An operator checks the flux level through an upright slot, 18 mm wide and 136 mm high with round ends, in the 2 mm front wall of a flux box. A clear plastic pane 3 mm thick, 65 x 175 mm, covers the slot, and this part presses it against the wall. Four M4 screws pass through pane and frame into nuts in the wall, on a rectangle 44 mm wide and 154 mm high about the slot's middle. The flux is fine and abrasive, the hall is dusty, and 80 frames are needed a year.

Screw heads directly on plastic can crack it at the holes and leave it loose between them. A steel frame spreads the pressure along the pane's edges. It is laser-cut from 2 mm DC01 and painted.

- **Outline:** 65 x 175 mm, the same as the pane, so no plastic edge stands out to be chipped.
- **Opening:** the same 18 x 136 mm slot as in the wall. The whole view stays free, and the pane is backed on both faces everywhere else.
- **Holes:** 4.5 mm on 44 x 154 mm, for M4 with 0.25 mm of play each way. They lie 10.5 mm from the outer edges.
- **Thickness:** the screws clamp 2 + 3 mm. A 1 mm frame would have an eighth of the bending stiffness and would bow along the 154 mm between screws, where flux could creep under the pane.

The part in CadQuery (millimetres):

```python
"""Window frame."""

import cadquery as cq

WINDOW = (65, 175)
WINDOW_SLOT = (18, 136)
WINDOW_SCREWS = (44, 154)
CLEAR = {3: 3.4, 4: 4.5, 5: 5.5, 6: 6.6, 8: 9, 10: 11, 12: 13.5, 16: 17.5}


def grid(dx, dy, x=0, y=0):
    """The four corners of a rectangle."""
    return [(x + i * dx / 2, y + j * dy / 2) for i in (-1, 1) for j in (-1, 1)]


def flat(size, *hole_sets, corner=3):
    """A plate (width, depth, thickness) about the origin, with sets of holes (diameter, places)."""
    plate = cq.Workplane("XY").rect(size[0], size[1]).extrude(size[2])
    if corner:
        plate = plate.edges("|Z").fillet(corner)
    for d, places in hole_sets:
        plate = plate.cut(cq.Workplane("XY").pushPoints(places).circle(d / 2).extrude(size[2]))
    return plate


frame = flat((*WINDOW, 2), (CLEAR[4], grid(*WINDOW_SCREWS))).cut(
    cq.Workplane("XY").slot2D(WINDOW_SLOT[1], WINDOW_SLOT[0], 90).extrude(2)
)

result = frame
```
